- One of two equal front wheels of a 100 mm tall push-along toy robot.
- Datum: the wheel's inner face, on its axis.
- Axle: 2 mm steel wire, 11.5 mm above the floor, finely knurled to 2.1 mm over the crests. It ends 8 mm outward of the datum and turns with the wheel. No wire end may show.
- Base: a bearing boss, 5.6 mm across, reaches 1.7 mm outward past the datum and needs 0.3 mm of end play. The base's flank is 0.5 mm inward of the datum.
- Stance: the inner faces of the pair are 21 mm apart. The treads should touch the floor at least 40 mm apart.
- Loads: 70 N outward pull; 35 N down when a child leans on the toy.
- It should look like a rover's ribbed wheel.
- 100,000 a year.

A solid wheel of this size would sink and cool slowly, so this is a hollow ABS drum, moulded along its axis, with walls mostly 1.2 to 1.7 mm thick.

The 5 mm hub starts 2 mm inside the drum, which leaves the boss its 0.3 mm of play. Its bore is 1.97 mm, so the knurl bites along about 5.4 mm, and it ends blind behind 1.2 mm of plastic. The hold at 70 N has to be tested. A 1.7 mm web joins the hub to the tube round the outer recess.

The tread is 23 mm across at its shoulder, 12 mm from the inner face, and falls inward by 0.6 degrees. The toy therefore stands on the shoulders, 45 mm apart, and the slope serves as draft. Twelve ribs, 0.5 mm high, run on over a 3 mm bevel to the outer face.

CAD program (CadQuery, mm):

```python
"""Front wheel."""

import math
import cadquery as cq

WALL = 1.5
RIB = 1.2
DRAFT = 1.0
LEAD = 0.3  # lead-in chamfers
END_PLAY = 0.15
HUB_BORE_D = 1.97
HUB_D = 5
FRONT_GRIP = 6
HUB_SINK = 2
TREAD_DRAFT = 0.6  # the tread falls inward from its shoulder, so that the toy stands on its full track
TREAD_RIBS = 12
TREAD_DEPTH = 0.5
TREAD_SHARE = 0.64
TREAD_FLANK = 30
RECESS_LIP = 0.6
DRUM_SETBACK, HUB_WEB = 0.6, 1.7
FRONT_R = 11.5
FRONT_W = 15
FRONT_BEVEL = 3
FRONT_RECESS_D = 10.2


def tan(degrees):
    return math.tan(math.radians(degrees))


def turned(profile):
    """A solid of revolution about z."""
    return cq.Workplane("XZ").polyline(profile).close().revolve(360, (0, 0, 0), (0, 1, 0))


def hole(diameter, depth):
    """A blind hole with a chamfered mouth."""
    r = diameter / 2
    return turned([(0, -LEAD), (r + LEAD, -LEAD), (r + LEAD, 0), (r, LEAD), (r, depth), (0, depth)])


def tread(radius, inner, shoulder, bevel):
    """The ribs: sectors whose crowns have leaning flanks, drafted both ways from the shoulder."""
    root, half = radius - TREAD_DEPTH, math.pi / TREAD_RIBS * TREAD_SHARE
    flank = [(inner, inner * half), (root - LEAD, root * half), (radius + LEAD, root * half - (TREAD_DEPTH + 2 * LEAD) * tan(TREAD_FLANK))]
    outline = [(r, -w) for r, w in flank] + flank[::-1]
    plane = cq.Workplane("XY", origin=(0, 0, shoulder))
    upper = plane.polyline(outline).close().extrude(bevel + 1, taper=DRAFT)
    lower = plane.polyline(outline).close().extrude(-shoulder, taper=DRAFT)
    rib = upper.union(lower)
    ribs = rib
    for i in range(1, TREAD_RIBS):
        ribs = ribs.union(rib.rotate((0, 0, 0), (0, 0, 1), i * 360 / TREAD_RIBS))
    return ribs


def wheel(radius, width, bevel, recess_d, grip):
    """A ribbed hollow drum on z, its inner face at 0, with a blind hub. It is widest at its shoulder, where the bevel begins."""
    lean, r, hub, shoulder = tan(DRAFT), recess_d / 2, HUB_D / 2, width - bevel
    root, face, lip, fall = radius - TREAD_DEPTH, width - TREAD_DEPTH, r + RECESS_LIP, shoulder * tan(TREAD_DRAFT)
    tube, rim, roof = r + RIB, root - fall - RIB, face - WALL
    recess, floor = HUB_SINK + grip - LEAD, HUB_SINK + grip + END_PLAY
    web = recess - HUB_WEB

    part = tread(radius, lip + LEAD, shoulder, bevel)
    part = part.intersect(turned([(0, 0), (radius - fall, 0), (radius, shoulder), (radius - bevel, width), (0, face)]))
    part = part.union(turned([(0, 0), (root - fall, 0), (root, shoulder), (root - bevel + LEAD, face), (lip + 0.2, face), (lip, width), (0, width)]))
    # the recess in the outer face, round the hub's closed end
    part = part.cut(turned([(0, width + 1), (0, floor + RIB), (hub - LEAD, floor + RIB), (hub, recess), (r - width / 2 * lean, recess),
                            (r, width - LEAD), (r + LEAD, width), (r + LEAD, width + 1)]))
    # cored from the inner side
    part = part.cut(turned([(hub, -1), (rim, -1), (rim - roof * lean, roof - bevel + 1), (tube + 1, roof), (tube + roof * lean, roof),
                            (tube, DRUM_SETBACK), (r, DRUM_SETBACK), (r - web * lean, web), (hub + web * lean, web)]))
    part = part.cut(cq.Workplane("XY").circle(hub + LEAD).extrude(HUB_SINK, both=True))
    return part.cut(hole(HUB_BORE_D, floor - HUB_SINK).translate((0, 0, HUB_SINK)))


result = wheel(FRONT_R, FRONT_W, FRONT_BEVEL, FRONT_RECESS_D, FRONT_GRIP)
```
